Each removable leg of a small camera aircraft is a 6 mm tube that plugs into a holder under the body plate, leans 25° outboard, and is locked and released with a small key. Take as datum the point on the plate's underside where the leg's axis meets it: two M2.5 screws pass through the plate 8 mm fore and aft, a flat cross tie 1.5 mm thick is held by an M2.5 screw lying fore and aft, 0.4 mm inboard and 21.7 mm below, and the battery begins 15 mm away along the body. A hard landing pushes up with 22 N at the leg's foot, 203 mm down its axis, and pulls 87 N in the tie; without legs the aircraft stands on these holders, with the bench 28.5 mm below the plate, and 8,000 a year are needed.

A leaning bore, a clamp, a fork and a flange in one piece, 8,000 times a year, call for injection moulding. Glass-filled nylon, PA6-GF30, is stiff yet still gives enough for a slit clamp.

The barrel is 10 mm across and 30 mm long. Its 6.1 mm bore is 27 mm deep, and a cone at the mouth guides the tube in. The outboard wall is slit over the last 17 mm. A boss beside it takes an M2.5 pinch screw, with a hexagonal pocket that keeps the nut from turning, so one key is enough.

Inboard, a fork with a 1.7 mm slot takes the 1.5 mm tie. The tie takes the leg's splay as a straight pull, sparing the body plate the bending.

The flange is 4 mm thick and 23 mm long, which carries both screws and stays 3.5 mm clear of the battery. The inboard edge of the barrel's lower end is cut level, 28.5 mm below the plate, and gives a small flat heel to stand on.

The model, in CadQuery:

```python
"""Strut socket. Hangs under the belly and leans out to +x. Without legs the aircraft stands on its flat heel"""

import math
import cadquery as cq

BELLY_Z = 28.5  # from the plate's underside, at z = 0, down to the bench
CLEAR_M25 = 2.7
DRAFT = 1
NUT_POCKET_AF = 5.2
STRUT_D = 6
SOCKET_SCREW_Y = 8
SOCKET_LEAN, SOCKET_D, SOCKET_L, SOCKET_DEPTH, SOCKET_FLANGE = 25, 10, 30, 27, (9, 23, 4)
SOCKET_HEEL, SOCKET_TOE = 7, 9  # the flange's reach inboard and outboard
SOCKET_PLAY, SOCKET_LEAD_IN = 0.1, 0.8
PINCH_OFFSET, PINCH_AT, PINCH_W, PINCH_D, PINCH_SLIT, PINCH_SLIT_L, PINCH_POCKET = 6.5, 25, 10, 8.6, 1.4, 18, 1.5
FORK_OFFSET, FORK_AT, FORK_W, FORK_D, FORK_SLIT = 9.5, 19.5, 7, 8.6, 1.7  # inboard on each socket, for the tie between left and right
SOCKET_AXIS = cq.Plane((0, 0, 0), xDir=(math.cos(math.radians(SOCKET_LEAN)), 0, math.sin(math.radians(SOCKET_LEAN))),
                       normal=(math.sin(math.radians(SOCKET_LEAN)), 0, -math.cos(math.radians(SOCKET_LEAN))))
PINCH = cq.Plane(SOCKET_AXIS.toWorldCoords((PINCH_OFFSET, 0, PINCH_AT)), xDir=(1, 0, 0), normal=(0, 1, 0))
FORK = cq.Plane(SOCKET_AXIS.toWorldCoords((-FORK_OFFSET, 0, FORK_AT)), xDir=SOCKET_AXIS.xDir, normal=(0, 1, 0))


def socket_room():
    """The strut's bore with its lead-in, the slit that the pinch screw closes, and the fork's slit."""
    bore = (STRUT_D + SOCKET_PLAY) / 2
    room = (
        cq.Workplane(SOCKET_AXIS)
        .workplane(offset=SOCKET_L - SOCKET_DEPTH)
        .circle(bore)
        .extrude(SOCKET_DEPTH + 1)
    )
    pinch_slit = (
        cq.Workplane(SOCKET_AXIS)
        .workplane(offset=SOCKET_L + 1 - PINCH_SLIT_L)
        .box(PINCH_OFFSET + PINCH_D, PINCH_SLIT, PINCH_SLIT_L, centered=(False, True, False))
    )
    lead_in = cq.Solid.makeCone(
        bore, bore + SOCKET_LEAD_IN, SOCKET_LEAD_IN,
        pnt=SOCKET_AXIS.toWorldCoords((0, 0, SOCKET_L - SOCKET_LEAD_IN)), dir=SOCKET_AXIS.zDir,
    )
    fork_slit = (
        cq.Workplane(SOCKET_AXIS)
        .workplane(offset=FORK_AT - FORK_D / 2 - 1)
        .center(-SOCKET_D / 2 - FORK_OFFSET - 1, 0)
        .box(FORK_OFFSET + 1, FORK_SLIT, SOCKET_L - FORK_AT + FORK_D, centered=(False, True, False))
    )
    return room.union(pinch_slit).union(cq.Workplane(obj=lead_in)).union(fork_slit)


room, (wide, long, thick) = socket_room(), SOCKET_FLANGE
barrel = (
    cq.Workplane(SOCKET_AXIS)
    .workplane(offset=-SOCKET_D / 2)
    .circle(SOCKET_D / 2)
    .extrude(SOCKET_L + SOCKET_D / 2)
)
pinch = cq.Workplane(PINCH).circle(PINCH_D / 2).extrude(PINCH_W / 2, both=True, taper=DRAFT)
fork = (
    cq.Workplane(FORK)
    .moveTo(0, FORK_D / 2)
    .threePointArc((-FORK_D / 2, 0), (0, -FORK_D / 2))
    .lineTo(FORK_OFFSET, -FORK_D / 2)
    .lineTo(FORK_OFFSET, FORK_D / 2)
    .close()
    .extrude(FORK_W / 2, both=True, taper=DRAFT)
)
space = cq.Workplane("XY", origin=(0, 0, -BELLY_Z)).box(4 * SOCKET_L, long, BELLY_Z, centered=(True, True, False))
flange = (
    cq.Workplane("XY")
    .polyline([(SOCKET_TOE, 0), (wide / 2, long / 2), (-wide / 2, long / 2),
               (-SOCKET_HEEL, 0), (-wide / 2, -long / 2), (wide / 2, -long / 2)])
    .close()
    .extrude(-thick)
)
nut_pocket = (  # keeps the nut from turning
    cq.Workplane(PINCH)
    .workplane(offset=PINCH_POCKET - PINCH_W / 2)
    .polygon(6, NUT_POCKET_AF / math.cos(math.radians(30)))
    .workplane(offset=-SOCKET_D / 2)
    .polygon(6, (NUT_POCKET_AF + SOCKET_D * math.tan(math.radians(DRAFT))) / math.cos(math.radians(30)))
    .loft(ruled=True)
)
socket = barrel.union(pinch).union(fork).intersect(space).union(flange).cut(room).cut(nut_pocket)
for plane in (PINCH, FORK):
    socket = socket.cut(cq.Workplane(plane).circle(CLEAR_M25 / 2).extrude(PINCH_W / 2, both=True))
socket = socket.cut(
    cq.Workplane("XY")
    .pushPoints([(0, -SOCKET_SCREW_Y), (0, SOCKET_SCREW_Y)])
    .circle(CLEAR_M25 / 2)
    .extrude(-thick)
)

result = socket
```
